An upright silencer on a vacuum pump's exhaust is divided into chambers, and 150 dividers a year are needed, three in each silencer. Each one closes the joint between two lengths of vessel wall, 219 mm outside and 4 mm thick, which can be welded only from outside, and carries a pipe 76.1 x 3.6 mm, 120 mm long, hung beneath it as the way up for the gas. Cooling water at up to 7 bar flows lengthwise between the vessel and a jacket of 259 mm bore and must get past; inside, hot solvent vapour at up to 180 °C rises while condensate has to run down to a drain at the bottom.

A flat disc laid between the wall lengths makes its own weld joint. At 231 mm across, it stands 6 mm proud of the vessel, a ledge for a fillet weld above and below. The water still has a 14 mm ring to pass through. The plate is 4 mm thick, like the wall it is welded to, and of 316 for the solvents and the water.

The gas opening is 68.9 mm, the bore of the pipe, so the pipe butts against the underside with no step in the flow. It sits 55 mm off centre. Turning every second disc by half a turn therefore puts successive openings 110 mm apart, and the gas cannot shoot straight through. The pipe still clears the vessel wall by 12 mm.

An 8 mm hole, 80 mm off centre on the other side, lets condensate through. Outline and both holes come from one laser cut.

The model, in FreeCAD:

```python
"""Baffle."""

import FreeCAD as App
import Part
from FreeCAD import Vector

VESSEL_D = 219
NECK_D, NECK_T = 76.1, 3.6
BAFFLE_D = VESSEL_D + 12
BAFFLE_T = 4
CHOKE_OFF = 55
WEEP_D = 8
WEEP_OFF = 80

NECK_BORE = NECK_D - 2 * NECK_T

baffle = Part.makeCylinder(BAFFLE_D / 2, BAFFLE_T)
choke = Part.makeCylinder(NECK_BORE / 2, BAFFLE_T, Vector(CHOKE_OFF, 0, 0))
weep = Part.makeCylinder(WEEP_D / 2, BAFFLE_T, Vector(-WEEP_OFF, 0, 0))  # condensate runs through
baffle = baffle.cut(choke).cut(weep)

result = baffle
Part.show(result)
```
